A small servo needs a lid for the underside of its aluminium case. It closes off the motor's terminals and keeps the control board from dropping.

Datum: the seam with the case, at the centre of the body; x along it.

- Case outline 35.0 x 15.1 mm, R1 corners.
- Four screws, 1.6 mm with heads 2.8 x 0.8 mm, at x ±15.8, y ±5.8. They are 22 mm long, must reach 20 to 21 mm above the seam, and may not stand proud of the base.
- Motor wires hang to 1.5 mm below the seam.
- The board's underside is 1.6 mm above the seam: 15.4 x 12.7 mm, centred on x = -6.1, in a recess 12.9 mm wide.
- The case's end wall at +x has its inner face at x = 16.3.
- A grommet's rubber neck, 5.2 mm wide and 2.8 mm high, at the -x end reaches 0.4 mm below the seam when free, and is to be squeezed to 0.25 mm.
- Depth available below the seam: 3 mm.
- Dry use, with dust and knocks; 20,000 a year.

Everything here can be formed along one direction of pull, so the cover is a simple moulding in PA6-GF30.

It is 2.5 mm deep with a 0.9 mm floor, which leaves 0.1 mm under the motor's wires. The corner recesses are 1.2 mm deep, so the 0.8 mm heads sit 0.4 mm inside the base. The 1.3 mm left above them is clamped, and the screws reach 22 - 1.3 = 20.7 mm past the seam.

Four ribs rise from the floor to 0.15 mm below the board's edges. They hold the board up if it is knocked, but do not press on it when the screws are tightened. Their outer faces also run about 0.2 mm inside the case's recess and place the cover across. Two short keys limit its movement toward the end wall at +x.

The side walls are 1.3 mm. A shallow notch takes the lower edge of the grommet.

The model, in CadQuery:

```python
"""Bottom cover. Heights count up from its base, so the seam with the case is at z = 2.5."""

import math

import cadquery as cq

LENGTH = 35.0
WIDTH = 15.1
CORNER = 1.0
Z_CASE = 2.5
SCREW_X, SCREW_Y = 15.8, 5.8
SCREW_HOLE = 1.8
DRAFT = 1.0
GAP = 0.05
LIP_T = 0.8
TRAY_FILLET = 0.3
END_WALL = 1.2
RECESS_R, RECESS_H, BASE_EDGE, DIMPLE_D, DIMPLE_H = 1.7, 1.2, 0.2, 2.4, 0.2
FLOOR_T, BASE_WALL, RIB_T, RIB_L, RIB_PITCH, RIB_GAP = 0.9, 1.3, 1.2, 1.0, 10.0, 0.15
BOARD_X = -6.1
Z_BOARD = 4.1
LEAD_D = 1.2
Z_LEAD = Z_BOARD - LEAD_D / 2
NOTCH_H = 2.5  # squeezes the rubber round the lead by a fifth
NECK_W = 5.2


def case_screws():
    return [(i * SCREW_X, j * SCREW_Y) for i in (-1, 1) for j in (-1, 1)]


def rounded_rect(length, width, radius):
    return cq.Sketch().rect(length, width).vertices().fillet(radius).reset()


def corner_posts(radius):
    """The four corners of the case, each rounded about its screw."""
    side = 8
    return (
        cq.Sketch()
        .rarray(2 * (SCREW_X - radius) + side, 2 * (SCREW_Y - radius) + side, 2, 2)
        .face(rounded_rect(side, side, radius))
        .reset()
    )


def room_outline(wall, post):
    """The inside of a moulded layer: within its wall and between its corner posts."""
    return (
        cq.Sketch()
        .rect(LENGTH - 2 * wall, WIDTH - 2 * wall)
        .face(corner_posts(post), mode="s")
        .reset()
    )


def drafted(bottom, top, height):
    """A solid from one outline up to another."""
    return cq.Workplane("XY").placeSketch(bottom, top.moved(cq.Location((0, 0, height)))).loft()


side = WIDTH / 2 - BASE_WALL

inset = Z_CASE * math.tan(math.radians(DRAFT))
base = drafted(
    rounded_rect(LENGTH - 2 * inset, WIDTH - 2 * inset, CORNER - inset),
    rounded_rect(LENGTH, WIDTH, CORNER),
    Z_CASE,
)
base = base.faces("<Z").edges().fillet(BASE_EDGE)

# Corner recesses for the screw heads
base = base.cut(cq.Workplane("XY").placeSketch(corner_posts(RECESS_R)).extrude(RECESS_H))

# The dimple in the middle of the base
base = base.cut(
    cq.Workplane(obj=cq.Solid.makeCone(DIMPLE_D / 2, DIMPLE_D / 2 - DIMPLE_H, DIMPLE_H))
)

# Tray
tray_h = Z_CASE - FLOOR_T
inset = tray_h * math.tan(math.radians(DRAFT))
tray = drafted(
    room_outline(BASE_WALL + inset, RECESS_R + LIP_T + inset),
    room_outline(BASE_WALL, RECESS_R + LIP_T),
    tray_h,
)
base = base.cut(tray.translate((0, 0, FLOOR_T)))
base = (
    base.faces(cq.selectors.NearestToPointSelector((0, 0, FLOOR_T)))
    .edges()
    .fillet(TRAY_FILLET)
)

# Four ribs stop the board from below and locate the cover across, two keys locate it along
rib_h = Z_BOARD - RIB_GAP - FLOOR_T
ribs = (
    cq.Workplane("XY", origin=(BOARD_X, 0, FLOOR_T))
    .rarray(RIB_PITCH, 2 * (side + GAP) - RIB_L, 2, 2)
    .rect(RIB_T, RIB_L)
    .extrude(rib_h, taper=2 * DRAFT)
)
keys = (
    cq.Workplane("XY", origin=(LENGTH / 2 - BASE_WALL + GAP - RIB_L / 2, 0, FLOOR_T))
    .pushPoints([(0, j * (NECK_W - RIB_T) / 2) for j in (-1, 1)])
    .rect(RIB_L, RIB_T)
    .extrude(rib_h, taper=2 * DRAFT)
)
base = base.union(ribs).union(keys)

# Grommet notch and screw holes
base = base.cut(
    cq.Workplane("XY", origin=(-LENGTH / 2, 0, Z_LEAD)).box(4 * END_WALL, NECK_W, NOTCH_H)
)
base = base.cut(
    cq.Workplane("XY").pushPoints(case_screws()).circle(SCREW_HOLE / 2).extrude(Z_CASE)
)

result = base
```
